The push handle of a medical cart is bolted to a steel tongue, 280 mm wide and 3 mm thick, bent down from the frame's top plate. Pushing the handle swings the tongue's lower end to the rear. This piece holds that end to the two rear posts.

- The push is 200 N, 203 mm above the top plate. The piece meets the tongue 87 mm below the top plate.
- The posts are 25 mm square. Their inner faces are 365 mm apart, and their centres lie 102 mm in front of the tongue's inner face, measured square to it. Each inner face has an unused 5.5 mm hole on its middle line, 100 mm below the top plate.
- The tongue leans 7.6° from upright.
- Two stiffeners, 63 mm apart about the middle, bring the force from the tongue into the piece.
- Cables and hands must pass through the middle.
- 20 a year, in a dry cabinet.

By levers, the tongue's lower end pulls with 200 x 203 / 87 = 467 N. A flat sheet between tongue and posts takes this in its own plane, where it is stiffest. It lies square to the tongue, so it falls 7.6° toward the posts and needs no bend.

It is 3 mm S235, cut by laser and welded. The outline widens from the tongue's 280 mm to the 365 mm between the posts, and meets each post along 18 mm. The post's 5.5 mm hole lies behind the middle of this edge. Under the sheet, this leaves about 6 mm to weld on each side of the hole. The hole's top is level with the sheet's upper face within 0.2 mm, so the weld above runs the full 18 mm.

A large window lets cables through. It leaves a strip 18 mm deep along the tongue. The stiffeners load that strip with 234 N each, 83 mm from the window's corners: 19.5 N m / 162 mm³ = 120 MPa, without counting the tongue that is welded to it. The window's corners have radii of 8 and 10 mm.

The part in FreeCAD (millimetres):

```python
"""Handle brace."""

import math
import FreeCAD as App
import Part
from FreeCAD import Vector

BELLY = 400                                              # height of the cabinet's fullest section
REAR_Y = 602
REAR_UP_R = 3850
TOP_T = 3
POST = 25
POST_X = 195
POST_YS = (-115, 185, 455)
POST_IN = POST_X - POST / 2
REAR_MOUNT_Z = 908
BOSS_LONG = 14
REAR_TONGUE = 280


def prism(points, z0, z1):
    """A straight prism through points (x, y), from z0 up to z1."""
    corners = [Vector(x, y, z0) for x, y in points]
    return Part.Face(Part.makePolygon(corners + corners[:1])).extrude(Vector(0, 0, z1 - z0))


def brace_reach():
    """Distance along the brace from its front edge to the rear posts."""
    lean = math.asin((REAR_MOUNT_Z - BELLY) / REAR_UP_R)
    wall_y = REAR_Y - REAR_UP_R * (1 - math.cos(lean))
    brace_y = wall_y + (1 - BOSS_LONG - TOP_T) * math.cos(lean) + 38 * math.sin(lean)
    return round((brace_y - POST_YS[2]) * math.cos(lean))


def make_handle_brace():
    """Ties the top plate's rear tongue to the rear posts."""
    w, reach = REAR_TONGUE / 2, brace_reach()
    plate = prism([(-w, 0), (w, 0), (POST_IN, reach - 8), (POST_IN, reach + 10), (-POST_IN, reach + 10), (-POST_IN, reach - 8)], 0, TOP_T)
    window = prism([(25 - w, 18), (w - 25, 18), (POST_IN - 45, reach - 12), (45 - POST_IN, reach - 12)], 0, TOP_T)
    for y, radius in ((18, 10), (reach - 12, 8)):
        corners = [e for e in window.Edges
                   if e.BoundBox.ZLength > TOP_T / 2 and abs(e.CenterOfMass.y - y) < 0.01]
        window = window.makeFillet(radius, corners)
    return plate.cut(window)


result = make_handle_brace()
Part.show(result)
```
